- Keeps a rope sheave in the middle between two side plates at the tip of a lifting arm, and carries one end of its axle.
- Datum: the side face of the sheave's 6204 bearing, whose inner ring is 20 mm inside and 28.6 outside.
- Sheave: turns round this piece with a 41 mm bore, over the first 4 mm.
- Side plate: inner face at 43 mm, 6 mm thick, hole 26.3 mm.
- Axle: 19.98 mm, right through. An M12 nut on a 30 mm washer outside the plate clamps washer, plate, this piece and inner ring together.
- Load into the plate: 1.4 kN at the rated load, 3.9 kN with a snagged hook.
- Stands still. 200 per year, indoors, rust-protected.

Everything is clamped through this piece, so it may touch the bearing only on its inner ring. The end there is 26 mm across, safely inside the ring's 28.6. It then widens to 34 mm over 8 mm of length, always clear of the turning sheave.

The thick body gives a shoulder at 43 mm that bears on the side plate around its hole. Beyond it a 26 mm spigot stands in the plate and brings the axle's load there: 3.9 kN over 26 × 5 mm is 30 MPa. The spigot is 5 mm long in a 6 mm plate. If it reached the outer face, the washer would press on it and leave the plate loose.

The bore is 20.1 mm, so the axle slides in from the far side. It is a plain lathe piece, turned from C45 tube and zinc-plated.

CAD program (CadQuery, mm):

```python
"""Sheave spacer."""

import cadquery as cq

PULLEY_BEARING = (20, 47, 14)  # 6204
OUTER_W = 100
NOSE_T = 6
AXLE_D = 26
AXLE_HEAD = 34
CHAMFER = 0.5

SPACER_STEP = (OUTER_W - PULLEY_BEARING[2]) / 2

bore, end = PULLEY_BEARING[0] + 0.1, SPACER_STEP + NOSE_T - 1

# its spigot stands in the side plate
spacer = (
    cq.Workplane("XZ")
    .moveTo(bore / 2, CHAMFER)
    .lineTo(bore / 2 + CHAMFER, 0)
    .lineTo(AXLE_D / 2, 0)
    .lineTo(AXLE_HEAD / 2, 8)
    .lineTo(AXLE_HEAD / 2, SPACER_STEP - CHAMFER)
    .lineTo(AXLE_HEAD / 2 - CHAMFER, SPACER_STEP)
    .lineTo(AXLE_D / 2, SPACER_STEP)
    .lineTo(AXLE_D / 2, end - CHAMFER)
    .lineTo(AXLE_D / 2 - CHAMFER, end)
    .lineTo(bore / 2 + CHAMFER, end)
    .lineTo(bore / 2, end - CHAMFER)
    .close()
    .revolve(360, (0, 0, 0), (0, 1, 0))
)

result = spacer
```
